This part hides and protects the screws that hold a robot's lower arm to its shoulder drive. They sit in a round well, Ø118 mm, in the side of the arm.

Round the well is a Ø142 recess with a flat floor. It is 11 mm deep, but only 6 mm where the arm's face is hollowed. Four M4 threads stand in the floor on a Ø130 circle, at 45° to the arm's length. The screw heads in the well end 28.5 mm below the floor.

Nothing may stand out above the arm's face, because a cable conduit swings past. Expect spatter, dust and the odd knock from a hand or tool; it carries no load. It is removed to check the screws and to reach a grease plug. We need 300 a year, in the arm's colour.

A flat disc does the whole job, since the recess already gives it a seat and hides its edge. Laser-cutting it from sheet needs no tooling.

- **Diameter 141 mm.** In a 142 mm recess that leaves 0.5 mm all round for paint and for lifting it out.
- **Thickness 3 mm.** With a low button head of 2.2 mm the stack is 5.2 mm, so it stays below the face even where the recess is only 6 mm deep.
- **Four Ø4.5 holes on Ø130.** They leave 3.2 mm of metal to the edge.

The material is 5052 aluminium, which doesn't rust where the coating is chipped by spatter. There is no hole for the grease plug: the disc comes off with four screws, and a closed disc keeps dust out of the well.

The part in build123d (millimetres):

```python
"""Shoulder cover."""

import math
from typing import NamedTuple
from build123d import *

CLEAR = {3: 3.4, 4: 4.5, 5: 5.5, 6: 6.6, 8: 9, 10: 11, 12: 13.5, 16: 18}


def polar(radius, angle):
    return radius * math.cos(math.radians(angle)), radius * math.sin(math.radians(angle))


def ring(circle, count, start=0):
    return [polar(circle / 2, start + 360 * k / count) for k in range(count)]


class Reducer(NamedTuple):
    """Gear unit with its own output bearing. Its output face is z = 0; front, seat and length are measured back from there."""

    output: float
    body: float
    flange: float
    spigot: float
    front: float
    seat: float
    length: float
    bore: float
    case_at: list
    case_screw: int
    output_at: list
    output_screw: int
    output_depth: float
    grams: int


ARM_LENGTH = 560  # axis 2 to axis 3
SHOULDER_UNIT = Reducer(136, 160, 190, 160, 28, 52, 76, 27, ring(175, 16, 11.25), 8, ring(94, 8, 22.5), 12, 22, 9300)  # RV-40E
ELBOW_UNIT = Reducer(104, 122, 145, 122, 25, 45, 65, 23, ring(134, 16, 11.25), 6, ring(68, 6, 45), 10, 20, 4700)  # RV-20E
GREASE_AT = {"shoulder": [polar(32, 90)], "elbow": [polar(34, 135)], "waist": [polar(60, 90)]}  # passages through the output flanges
HUB_COVER_T = 3
HUBS = {"shoulder": (0, SHOULDER_UNIT, 142, 118, ring(130, 4, 45)), "elbow": (ARM_LENGTH, ELBOW_UNIT, 108, 90, ring(98, 3, 80))}  # z, reducer, cover recess, well, cover screws
hub = "shoulder"
port = 0

_, _, recess, _, at = HUBS[hub]
with BuildPart() as cover:
    with BuildSketch():
        Circle(recess / 2 - 0.5)
        with Locations(*at):
            Circle(CLEAR[4] / 2, mode=Mode.SUBTRACT)
        if port:
            with Locations(*GREASE_AT[hub]):
                Circle(port / 2, mode=Mode.SUBTRACT)
    extrude(amount=HUB_COVER_T)

result = cover.part
```
